An open-topped plastic litter bin is lifted out of a sweeping robot and carried by one hand, so it needs a grip across its top that hangs it upright. The grip spans the two end walls, whose inner faces are 344 mm apart and 4 mm thick, on an axis 26 mm below the rim, and must stay under the rim because a seal closes over it; an M6 × 16 screw with a 1.6 mm washer comes through each wall. Bin and litter weigh 23 kg, and jerks may double that; 200 a year.

A round bar does the whole job: it is the handle, and it ties the two end walls together when the bin bulges. I turn it from 6061, 20 mm in diameter and 344 mm long, so it just fills the space between the walls. Its top stays 16 mm below the rim.

The doubled weight is 23 × 9.81 × 2 = 451 N. Held in the middle, that gives 451 × 344 / 4 = 38,800 N mm over a section of 785 mm³, or 49 MPa, far below what the alloy bears. Steel would weigh nearly three times as much for no gain, and someone carries this bar at every emptying.

Each end has an M6 thread 15 mm deep. After washer and wall the screw enters 10.4 mm, so it never bottoms. Half-millimetre chamfers keep the ends from cutting the plastic.

The part in CadQuery (millimetres):

```python
"""Carry bar. Runs over the bin's centre of mass, so that the bin hangs upright. Drawn on end: its axis is z, with one end face at z = 0 and the other at z = -344."""

import cadquery as cq

LEAD_IN = 0.5
HOPPER_Y = (94, 446)
HOPPER_WALL = 4
CARRY_BAR = (20, 302)

CARRY_L, CARRY_THREAD = HOPPER_Y[1] - HOPPER_Y[0] - 2 * HOPPER_WALL, 15

bar = (
    cq.Workplane("XY")
    .circle(CARRY_BAR[0] / 2)
    .extrude(-CARRY_L)
    .edges("%CIRCLE")
    .chamfer(LEAD_IN)
    .faces(">Z")
    .workplane()
    .hole(6, CARRY_THREAD)  # M6
    .faces("<Z")
    .workplane()
    .hole(6, CARRY_THREAD)  # M6
)

result = bar
```
